- Cover for the flight electronics on top of a drone; 100 a year.
- It stands on a round deck of 95 mm radius. Eight M3 threads lie on a 90 mm radius, the first at 22.5° and then every 45°. A 2 mm dowel at 90°, on the same radius, allows only one way round.
- Heights to cover, from the deck: 20 mm out to a radius of 78 mm; a plate of 72 mm radius at 30 to 32 mm; 60 mm out to 31 mm; 72 mm out to 16 mm.
- On the centre line a compass mast stands on a 12 mm metal boss, which comes up through the cover. The boss belongs to a 44 mm disc bonded inside, whose top will be made to match the cover.
- A 20 N sideways knock on the mast, 100 mm above the crown, must pass into the deck.
- A status lamp inside must be seen, and radio signals must pass.
- Outdoors, dry.

Light and radio must both get through, which rules out metal and points to clear polycarbonate. A hundred a year suits vacuum forming over one raised tool, with the rim routed and the holes drilled in a jig.

The wall is drawn at 1 mm, but forming thins the sheet: the shell has about 470 cm² where its footprint has 230, so 1 mm sheet would average only 0.5 mm. It must be formed from 2 mm sheet, which averages about 1 mm. The crown stays thicker, up to 2 mm, so the side comes out thinner than drawn, perhaps 0.5 mm at its foot. The first shell must be measured there, and thicker sheet taken if it has less. The disc's boss must be made as tall as the crown is thick. The skirt leans in by 3° from a radius of 85.5 mm and then steps inward, so the shell lifts straight off its tool; the steps also stiffen the thin side. Above them an arc rises to a crown at 84 mm, which clears the 72 mm stack and leaves room for the bonded disc.

The knock makes about 2 N m at the crown. The disc spreads it over a 44 mm circle, and the shell carries it down to the flange. There it has grown to 20 N x 184 mm = 3.7 N m, which puts only about 0.3 MPa in a side of 0.5 mm; polycarbonate yields near 60. The flange runs out to 95 mm, so screw heads on the 90 mm radius sit flat outside the skirt. The crown's 12.5 mm hole clears the boss, and a 2.1 mm hole takes the dowel.

The part in CadQuery (millimetres):

```python
"""Dome."""

import math
import cadquery as cq

M3_CLEAR = 3.4
DOWEL_CLEAR = 2.1
ARMS = 8
ARM_STEP = 360 / ARMS
BAY = ARM_STEP / 2  # angle of the first screw hole
DOME_POST_R = 90
DOME_DECK_R = 95
DOME_H = 84
DOME_WALL = 1
DOME_CROWN = 9
DOME_SIDE = [(85.5, 0), (84, 30), (81.6, 32.5), (81, 37), (78.4, 39.5), (77.6, 43.5), (74.6, 46)]  # radius and height of the stepped skirt
DOME_SIDE_FILLET = 1.4
DOME_SHOULDER = (48, 71)
CROWN_HOLE = 12.5
DOME_DOWEL = (0, DOME_POST_R)


def skirt_bends(inset):
    """Start and end of each rounded bend of the skirt, moved inwards from its outer face."""
    (foot, _), *steps = DOME_SIDE
    points = [cq.Vector(*p) for p in [(DOME_DECK_R, DOME_WALL), (foot, DOME_WALL), *steps]]
    bends = []
    for before, corner, after in zip(points, points[1:], points[2:]):
        u = (corner - before).normalized()
        v = (after - corner).normalized()
        setback = DOME_SIDE_FILLET * math.tan(u.getAngle(v) / 2)
        start = corner - u * setback + cq.Vector(-u.y, u.x) * inset
        end = corner + v * setback + cq.Vector(-v.y, v.x) * inset
        bends.append((start, end))
    return bends


def dome_section():
    """The dome's wall in section, from the flange's rim to the hole in its crown."""
    top = DOME_SIDE[-1]
    crown = (DOME_CROWN, DOME_H)
    outer = skirt_bends(0)
    inner = skirt_bends(DOME_WALL)

    # the inner arc shares the outer arc's centre
    arc = cq.Edge.makeThreePointArc(cq.Vector(*top), cq.Vector(*DOME_SHOULDER), cq.Vector(*crown))
    center = arc.arcCenter()
    radius = arc.radius() - DOME_WALL
    shoulder = center + (cq.Vector(*DOME_SHOULDER) - center).normalized() * radius
    ceiling = DOME_H - DOME_WALL
    inner_crown = center.x + math.sqrt(radius**2 - (ceiling - center.y) ** 2)

    # where the skirt's last inner slope meets the inner arc
    slope = (cq.Vector(*top) - cq.Vector(*DOME_SIDE[-2])).normalized()
    start = inner[-1][1]
    reach = start - center
    along = reach.dot(slope)
    inner_top = start + slope * (-along - math.sqrt(along**2 - reach.dot(reach) + radius**2))

    section = cq.Workplane("XZ").moveTo(DOME_DECK_R, DOME_WALL)
    for start, end in outer:
        section = section.lineTo(start.x, start.y).tangentArcPoint(end, relative=False)
    section = (
        section.lineTo(*top)
        .threePointArc(DOME_SHOULDER, crown)
        .lineTo(CROWN_HOLE / 2, DOME_H)
        .lineTo(CROWN_HOLE / 2, ceiling)
        .lineTo(inner_crown, ceiling)
        .threePointArc((shoulder.x, shoulder.y), (inner_top.x, inner_top.y))
    )
    for start, end in reversed(inner):
        section = section.lineTo(end.x, end.y).tangentArcPoint(start, relative=False)
    return section.lineTo(DOME_DECK_R, 0).close()


dome = dome_section().revolve(360, (0, 0, 0), (0, 1, 0))

flange = cq.Workplane("XY", origin=(0, 0, -1))
posts = flange.polarArray(DOME_POST_R, BAY, 360, ARMS).circle(M3_CLEAR / 2).extrude(DOME_WALL + 1.1)
dowel = flange.pushPoints([DOME_DOWEL]).circle(DOWEL_CLEAR / 2).extrude(DOME_WALL + 1.1)

result = dome.cut(posts).cut(dowel)
```
